Belly of a 100 g toy quadcopter; 50,000 a year. Datum: midpoint of the four rotors, on the seam, nose −x, z up, mm.

- Upper frame: 1.0 wall, same plan: body x −49 to 54, 40.6 wide; diagonal arms tapering from 19 to 11 wide, which run on into the pods; from 87.3 out, the pod covers close them from below. Per arm, a 3.5 boss reaches z −1.5, 38 out, 1.5 toward the y axis, for a 1.7 screw from below.
- Pod tongues: 7.4 wide, top z −1.8, with 5.7 posts 82 out. Landing moment 165 N mm.
- Board: underside z −1, pins to z −2.1; screws (−7, 13.3), (8, −13.3).
- Battery: 42 x 20.5 x 8.2, centred x −1.5, underside z −13.2, pad above; connector behind, to x 40.
- Door: outer face z −14.4, crowned to −15.2; 1.5 pin at x 37.2, z −12.6; 10 wide hook passes x −31.6, underside z −12.75, on a latch that spans z −15.6 to −1.8.
- Lamps: 3 mm, facing down, x −37.5 and 46.
- Motor leads: two of 0.7 in each arm, side by side at z −0.5, held 45 out, 5.2 toward the y axis, and 66 out, 0.6 toward it.

The frame must locate seven neighbours and stay light, so it is one ABS moulding with a 1.15 mm skin.

The battery bay is 21.2 mm wide at its mouth, and narrows upward to about 0.2 mm of room on each side of the cell. Chamfered stops 43 mm apart hold its ends. The bay's roof tops out at z −3.15, 1 mm below the board's pins, and is open at the front for the latch and at the rear for the connector's leads.

A lip 0.9 mm thick rises 0.8 mm inside the upper frame's wall and locates the rims. To carry it, the sides thicken to 2.3 mm at the seam. At each inner screw, a 3.8 mm socket takes the boss, over a 1 mm floor that the screw clamps.

Each arm ends in an eye, bored 5.8 mm for the 5.7 mm post, so the lower skin shares the landing moment.

The door's hook catches a ledge 0.25 mm below it. Two lugs beside it stand 1.6 mm below the door's rim, 0.4 mm lower than the latch, and keep edges off it. The holes for the hinge pin lie across the draw, so two slides form them.

The model, in FreeCAD:

```python
"""Lower frame. Belly with the battery bay, and the undersides of the arms."""

import math
import FreeCAD as App
import Part
from FreeCAD import Vector

ROTOR = 78  # each rotor from the middle, in x and in y
REACH = ROTOR * math.sqrt(2)
CORNERS = [45, 135, 225, 315]  # direction of each arm
WALL, CURVED_WALL = 1.0, 1.15  # the second for this frame's skin
REVEAL = 0.1  # between rims, so that the screw posts seat first
LIP, LIP_TOP = (1.35, 2.25), 0.8  # the lower frame's lip stands inside the upper frame's wall: its two faces from the outline
DRAFT, SHUT_OFF = 1.0, 3  # the second where the mould's halves slide on each other
BODY_ROWS = [(-49, 19.5, 17.2, 11, 2.4), (-12, 20.3, 17.5, 11.5, 2.4), (8, 19.5, 15.8, 11.5, 2.5), (26, 16.3, 14.2, 11, 2.7), (54, 13.2, 13, 10, 2.8)]
NOSE, TAIL = 24, 14  # length of the round ends
ARM_ROWS = [(14.5, -11, 12, 7.2, 6, 2.6), (25, -10.5, 11.2, 7.2, 6, 2.6), (35, -8, 10.7, 7, 5.5, 2.6), (45, -5.5, 10, 6.4, 5, 2.5),
            (55, -4.5, 8.3, 5.4, 4.5, 2.5), (66, -5, 5.8, 4.8, 4, 2.5), (77, -6, 4.4, 4.8, 4, 2.5), (86, -5.4, 5.2, 4.8, 4, 2.5), (94, -5.4, 5.4, 4.8, 4, 2.5)]
ARM_SCREWS = [(38, 1.5), (82, 0)]  # distance out along the arm, and toward the y axis; the outer one holds the pod's tongue
LEAD_RIBS, LEAD_RIB, LEAD_GRIP = [(45, 5.2), (66, 0.6)], 1, 1.3  # the motor's two leads are pressed into a slot in each
POD_JOINT = -23  # where the pod cover meets the lower frame
TONGUE_WIDTH = 7.4
TONGUE_Z = (-4.2, -1.8)
TONGUE_ROOT = -18.5
TONGUE_POST_D = 5.7
EYE_PLAY = 0.1
PILOT = 1.35
CLEARANCE = 2.0
HEAD_ROOM = 3.7
BOSS_D = 3.5
ARM_POST_D = 6
BOARD_PILOT_END = -7.4
FRAME_SPIGOT = 1.5
FRAME_PLAY = 0.3
SCREW_SEAT = -FRAME_SPIGOT - WALL
CELL = (42, 20.5, 8.2)  # lithium-polymer pouch 802040, with its protection board folded on its end
CELL_X, BAY_ENDS, BAY_WIDTH, BELLY = -1.5, (-31.6, 40), 21.2, -14.4
CELL_ROOM, CELL_STOP, CELL_STOP_Y, CELL_LEAD_IN = 43, 1.5, 6, (0.5, 2)  # between the stops; their thickness, inner edge and chamfer
CELL_RIBS = 0.2
CELL_GAP = 0.7
BAY_TOP = BELLY + WALL + CELL_RIBS + CELL[2] + CELL_GAP
BAY_ROOF = [CELL_X + side * (CELL_ROOM / 2 + CELL_STOP + 0.1) for side in (-1, 1)]  # from the front to the rear cell stop
KNUCKLE_R = 1.8
HINGE = (BAY_ENDS[1] - 2.8, BELLY + KNUCKLE_R)
HINGE_HOLE = 1.52
LATCH_WIDTH = 10
LATCH_BARB = 0.8
LATCH_GUARD = 1.6
LATCH_GUARD_X, LATCH_GUARD_Y = (BAY_ENDS[0] - WALL - 0.4, BAY_ENDS[0]), (6, 8.8)
CATCH = BELLY + 1.4
LAMPS, LAMP_Z, LAMP_D = [-37.5, 46], -4.2, 3
BOARD_Z = -1
BOARD_SCREWS, BOARD_RESTS = [(-7, 13.3), (8, -13.3)], [(-7, -13.3), (8, 13.3)]

Z_AXIS = Vector(0, 0, 1)


def polar(r, angle):
    return r * math.cos(math.radians(angle)), r * math.sin(math.radians(angle))


def pin(d, start, end, draft=DRAFT):
    """A pin or hole along z: d across at start, and narrower by its draft toward end."""
    small = d / 2 - abs(end - start) * math.tan(math.radians(draft))
    foot = Vector(0, 0, min(start, end))
    if draft == 0:
        return Part.makeCylinder(d / 2, abs(end - start), foot)
    return Part.makeCone(*((d / 2, small) if start < end else (small, d / 2)), abs(end - start), foot)


def lead_in(d, mouth, way, size=0.3):
    """The chamfer at the mouth of a hole that runs up (way 1) or down (way -1)."""
    return pin(d + 2 * size + 0.2, mouth - way * 0.1, mouth + way * (size + 0.1), 45)


def rectangle(x, y, z, width, depth, radius=0):
    """A flat wire around (x, y, z), with round corners if it has a radius."""
    dx, dy = width / 2 - radius, depth / 2 - radius
    corners = [Vector(x + i * dx, y + j * dy, z) for i, j in ((1, 1), (-1, 1), (-1, -1), (1, -1))]
    if not radius:
        return Part.makePolygon(corners + corners[:1])
    arcs = [Part.makeCircle(radius, c, Z_AXIS, 90 * k, 90 * k + 90) for k, c in enumerate(corners)]
    edges = []
    for arc, following in zip(arcs, arcs[1:] + arcs[:1]):
        edges += [arc, Part.makeLine(arc.Vertexes[-1].Point, following.Vertexes[0].Point)]
    return Part.Wire(edges)


def block(xs, ys, start, end, draft=DRAFT, radius=0):
    """A rib, box or pocket along z: xs and ys are its edges at start, and it narrows by its draft toward end."""
    wires = []
    for z, less in ((start, 0), (end, abs(end - start) * math.tan(math.radians(draft)))):
        sizes = abs(xs[1] - xs[0]) - 2 * less, abs(ys[1] - ys[0]) - 2 * less
        wires.append(rectangle(sum(xs) / 2, sum(ys) / 2, z, *sizes, max(radius - less, 0.1) if radius else 0))
    return Part.makeLoft(wires, True, True)


def across(corners, width):
    """A side view (x, z) drawn out along y, to both sides."""
    points = [Vector(x, -width / 2, z) for x, z in corners]
    return Part.Face(Part.makePolygon(points + points[:1])).extrude(Vector(0, width, 0))


def spline(points, start, end):
    """A smooth cubic through points at parameters 0, 1, 2..., with the given derivatives at its start and end."""
    n = len(points) - 1
    slopes = [start] + [Vector(0, 0, 0)] * (n - 1) + [end]
    for _ in range(40):  # settles on equal curvature to both sides of each point
        for i in range(1, n):
            slopes[i] = ((points[i + 1] - points[i - 1]) * 3 - slopes[i - 1] - slopes[i + 1]) * 0.25
    before = [p - s * (1 / 3) for p, s in zip(points, slopes)]
    after = [p + s * (1 / 3) for p, s in zip(points, slopes)]
    poles = [points[0], after[0]] + [after[i] * 2 - before[i + 1] for i in range(1, n)] + [before[n], points[n]]
    curve = Part.BSplineCurve()
    curve.buildFromPolesMultsKnots(poles, [4] + [1] * (n - 1) + [4], [float(k) for k in range(n + 1)], False, 3)
    return curve.toShape()


def arch(x, y0, y1, base, top, n):
    """A section across x from the edges y0 and y1 at base to its crown at top; n: 2 an ellipse, 3 full. Its sides lean in for draft."""
    y, half, high = (y0 + y1) / 2, (y1 - y0) / 2, top - base
    lean = min(0.04 * abs(high), 0.6 * half)
    turns = [k * math.pi / 400 for k in range(401)]
    rise = [abs(math.sin(t)) ** (2 / n) if 0 < k < 400 else 0 for k, t in enumerate(turns)]
    fine = [Vector(x, y + (half - lean * r) * math.copysign(abs(math.cos(t)) ** (2 / n), math.cos(t)), base + high * r) for t, r in zip(turns, rise)]
    run = [0]
    for a, b in zip(fine, fine[1:]):
        run.append(run[-1] + (b - a).Length)
    points = [fine[0]]
    for k in range(1, 12):
        s = run[-1] * k / 12
        i = sum(r <= s for r in run) - 1
        points.append(fine[i] + (fine[i + 1] - fine[i]) * ((s - run[i]) / (run[i + 1] - run[i])))
    points.append(fine[-1])
    ways = [Vector(0, -lean, way * high).normalize() * (run[-1] / 12) for way in (1, -1)]
    return Part.Wire([spline(points, *ways), Part.makeLine(points[-1], points[0])])


def even(rows, count):
    """Rows at even steps, on curves that pass through the given ones without overshooting them."""
    steps = [math.hypot(b[0] - a[0], max(abs(v - u) for u, v in zip(a[1:4], b[1:4]))) for a, b in zip(rows, rows[1:])]
    rates = [[(v - u) / h for u, v in zip(a, b)] for a, b, h in zip(rows, rows[1:], steps)]
    slopes = [rates[0], *([2 * p * q / (p + q) if p * q > 0 else 0 for p, q in zip(a, b)] for a, b in zip(rates, rates[1:])), rates[-1]]
    out = []
    for i in range(count):
        s, k = i * sum(steps) / (count - 1), 0
        while k < len(steps) - 1 and s > steps[k]:
            s, k = s - steps[k], k + 1
        t, h = s / steps[k], steps[k]
        out.append([(1 + 2 * t) * (1 - t) ** 2 * a + t * (1 - t) ** 2 * h * p + t * t * (3 - 2 * t) * b + t * t * (t - 1) * h * q
                    for a, b, p, q in zip(rows[k], rows[k + 1], slopes[k], slopes[k + 1])])
    return out


def half_body(rows, side, wall, base, count, ends=None):
    """A smooth solid along x through rows (x, y0, y1, height, fullness), above (side 1) or below (side -1) base, less wall all round."""
    rows = [(x, y0 + wall, y1 - wall, high - wall, n) for x, y0, y1, high, n in rows]
    if ends:
        def dome(row, way, length):
            x, y0, y1, high, n = row
            return [(x + way * (wall + (length - wall) * (1 - math.sqrt(1 - f * f))), y0 * f, y1 * f, high * f, n)
                    for f in (0.12, 0.2, 0.3, 0.4, 0.5, 0.6, 0.7, 0.8, 0.87, 0.93, 0.97, 0.99, 1)]
        rows = dome(rows[0], 1, ends[0]) + rows[1:-1] + dome(rows[-1], -1, ends[1])[::-1]
    return Part.makeLoft([arch(x, y0, y1, base, side * high, n) for x, y0, y1, high, n in even(rows, count)], True, False, False, 8)


PODS = [App.Placement(Vector(*polar(REACH, a), 0), App.Rotation(Z_AXIS, a)) for a in CORNERS]
ARM_SIDES = [1, -1, 1, -1]  # neighbouring arms are mirror images


def on_arm(k, along, beside):
    """A place on arm k, from its distance along the diagonal and beside it."""
    return App.Rotation(Z_AXIS, CORNERS[k]).multVec(Vector(along, ARM_SIDES[k] * beside, 0))


ROOT_SCREWS, LAP_SCREWS = [[on_arm(k, *at) for k in range(4)] for at in ARM_SCREWS]
LAP_X = ARM_SCREWS[1][0] - REACH


def rim(side, wall):
    """Where a skin begins; a room reaches past the rim."""
    return -side * wall if wall > 0 else -REVEAL * (side < 0)


def body_skin(side, wall=0):
    rows = [(x, -half, half, high if side > 0 else deep, n) for x, half, high, deep, n in BODY_ROWS]
    return half_body(rows, side, wall, rim(side, wall), 36, (NOSE, TAIL))


def arm_skins(side, wall=0):
    rows = [(x, y0, y1, high if side > 0 else deep, n) for x, y0, y1, high, deep, n in ARM_ROWS]
    arm = half_body(rows, side, wall, rim(side, wall), 17)
    mirrored = arm.mirror(Vector(0, 0, 0), Vector(0, 1, 0))
    return [(arm if hand > 0 else mirrored).rotated(Vector(0, 0, 0), Z_AXIS, a) for a, hand in zip(CORNERS, ARM_SIDES)]


def lower_skin(wall=0):
    return body_skin(-1, wall).multiFuse(arm_skins(-1, wall))


def seam_plan(*levels):
    """A solid on the outline of body and arms at the seam, through levels (z, how far it lies inside)."""
    rims = []
    for z, by in levels:
        flats = [min(skin.Faces, key=lambda f: f.CenterOfMass.z) for skin in (body_skin(1, by), *arm_skins(1, by))]
        rims.append([flat.OuterWire.translated(Vector(0, 0, z - rim(1, by))) for flat in flats])
    plans = [Part.makeLoft(list(wires), True, True) for wires in zip(*rims)]
    return plans[0].multiFuse(plans[1:])


def screw_socket(play, top=0):
    """From below: the room for a screw's head, its hole, and the socket for the spigot of the boss above."""
    return [pin(HEAD_ROOM, SCREW_SEAT, -9, -DRAFT),
            pin(CLEARANCE, SCREW_SEAT, 0, 0),
            pin(BOSS_D + play, -FRAME_SPIGOT, top, 0)]


def tongue(more, start, end, draft=0):
    """The outline of a pod cover's tongue, wider by more."""
    half = TONGUE_WIDTH / 2 + more
    return block((LAP_X - half, TONGUE_ROOT), (-half, half), start, end, draft, half - 0.8)


def bay(more, start, end, draft):
    """The battery bay's outline, wider by more."""
    return block((BAY_ENDS[0] - more, BAY_ENDS[1] + more), (-BAY_WIDTH / 2 - more, BAY_WIDTH / 2 + more), start, end, draft, 1 + more)


def catch_window():
    """Over the ledge that the door's latch hooks on."""
    return block((BAY_ENDS[0] - WALL - 0.7, BAY_ENDS[0] + 0.6), (-LATCH_WIDTH / 2 - 0.5, LATCH_WIDTH / 2 + 0.5), CATCH, 0, -SHUT_OFF)


room = lower_skin(CURVED_WALL)
room = room.common(seam_plan((BELLY, LIP[1] + 0.2), (2, LIP[1])))
room = room.cut(bay(WALL + 0.35, BELLY, BAY_TOP + CURVED_WALL, DRAFT))
room = room.cut([pin(ARM_POST_D, -REVEAL, -8, -DRAFT / 2).translated(p) for p in ROOT_SCREWS])
# the floor of each eye
eye_floor = block((LAP_X - TONGUE_WIDTH / 2 - CURVED_WALL, POD_JOINT + 2), (-10, 10), -REVEAL, -8, 0)
room = room.cut([eye_floor.transformed(pod.toMatrix()) for pod in PODS])
for along, beside in LEAD_RIBS:
    places = [App.Placement(on_arm(k, along, beside), App.Rotation(Z_AXIS, a)) for k, a in enumerate(CORNERS)]
    for side in (1, -1):
        rib = block((-LEAD_RIB / 2, LEAD_RIB / 2), (side * LEAD_GRIP / 2, side * 12), LIP_TOP, -8, -DRAFT / 2)
        room = room.cut([rib.transformed(place.toMatrix()) for place in places])
room = room.cut([pin(BOSS_D + 0.3, BOARD_Z, BELLY, -DRAFT / 2).translated(Vector(x, y, 0)) for x, y in BOARD_SCREWS])
for x, y in BOARD_RESTS:
    room = room.cut(block((x - 0.75, x + 0.75), (y * 0.82, y * 1.08), BOARD_Z, BELLY, -DRAFT / 2))
room = room.cut([pin(LAMP_D + 2 * CURVED_WALL, LAMP_Z - 1, BELLY, -DRAFT).translated(Vector(x, 0, 0)) for x in LAMPS])

frame = lower_skin()
frame = frame.fuse(seam_plan((-0.5, LIP[0]), (LIP_TOP, LIP[0])))
frame = frame.fuse(bay(WALL + 0.4, BELLY, -4, -DRAFT))
frame = frame.cut(room.Solids)
# each arm ends in an eye over the tongue of its pod cover
for cutter in (block((POD_JOINT - 2 * REVEAL, 0), (-10, 10), -10, 2, 0), tongue(2 * REVEAL, TONGUE_Z[1], -8, -DRAFT)):
    frame = frame.cut([cutter.transformed(pod.toMatrix()) for pod in PODS])
for cutter in (pin(TONGUE_POST_D + EYE_PLAY, TONGUE_Z[1], 2, 0), lead_in(TONGUE_POST_D + EYE_PLAY, TONGUE_Z[1], 1)):
    frame = frame.cut([cutter.translated(p) for p in LAP_SCREWS])
frame = frame.cut(bay(0, BELLY, BAY_TOP, DRAFT))
for ends in ((BAY_ENDS[0] + 0.3, BAY_ROOF[0]), (BAY_ROOF[1], BAY_ENDS[1] - 0.3)):  # open for the latch and for the pigtail
    frame = frame.cut(block(ends, (-BAY_WIDTH / 2 + 0.5, BAY_WIDTH / 2 - 0.5), BAY_TOP - 0.1, BAY_TOP + 2, 0, 1))
frame = frame.cut(block((BAY_ROOF[0] - 1, BAY_ROOF[0] + LATCH_BARB), (-LATCH_WIDTH / 2, LATCH_WIDTH / 2), BAY_TOP - 0.1, BAY_TOP + 2, 0))

# stops for the cell's ends, and seats for the door
seat, lean, span = BELLY + WALL, 0.08, BAY_WIDTH / 2 + 0.4 - CELL_STOP_Y
face, back = CELL_ROOM / 2, CELL_ROOM / 2 + CELL_STOP
stop = across([(face, BAY_TOP + 0.2), (face + lean, seat + CELL_LEAD_IN[1]), (face + CELL_LEAD_IN[0], seat), (back - lean, seat), (back, BAY_TOP + 0.2)], span)
places = [App.Placement(Vector(CELL_X, side * (CELL_STOP_Y + span / 2), 0), App.Rotation(Z_AXIS, turn)) for side in (1, -1) for turn in (0, 180)]
frame = frame.fuse([stop.transformed(place.toMatrix()) for place in places])

frame = frame.cut(catch_window())
frame = frame.fuse([block(LATCH_GUARD_X, [side * y for y in LATCH_GUARD_Y], BELLY, BELLY - LATCH_GUARD) for side in (1, -1)])
frame = frame.cut(Part.makeCylinder(HINGE_HOLE / 2, BAY_WIDTH + 4, Vector(HINGE[0], -(BAY_WIDTH + 4) / 2, HINGE[1]), Vector(0, 1, 0)))
for cutter in screw_socket(FRAME_PLAY):
    frame = frame.cut([cutter.translated(p) for p in ROOT_SCREWS])
frame = frame.cut([pin(PILOT + 0.05, BOARD_Z, BOARD_PILOT_END, 0.6).translated(Vector(x, y, 0)) for x, y in BOARD_SCREWS])
frame = frame.cut([pin(LAMP_D + 0.1, LAMP_Z, BELLY, 0).translated(Vector(x, 0, 0)) for x in LAMPS])

result = Part.makeCompound(frame.Solids).removeSplitter()
Part.show(result)
```
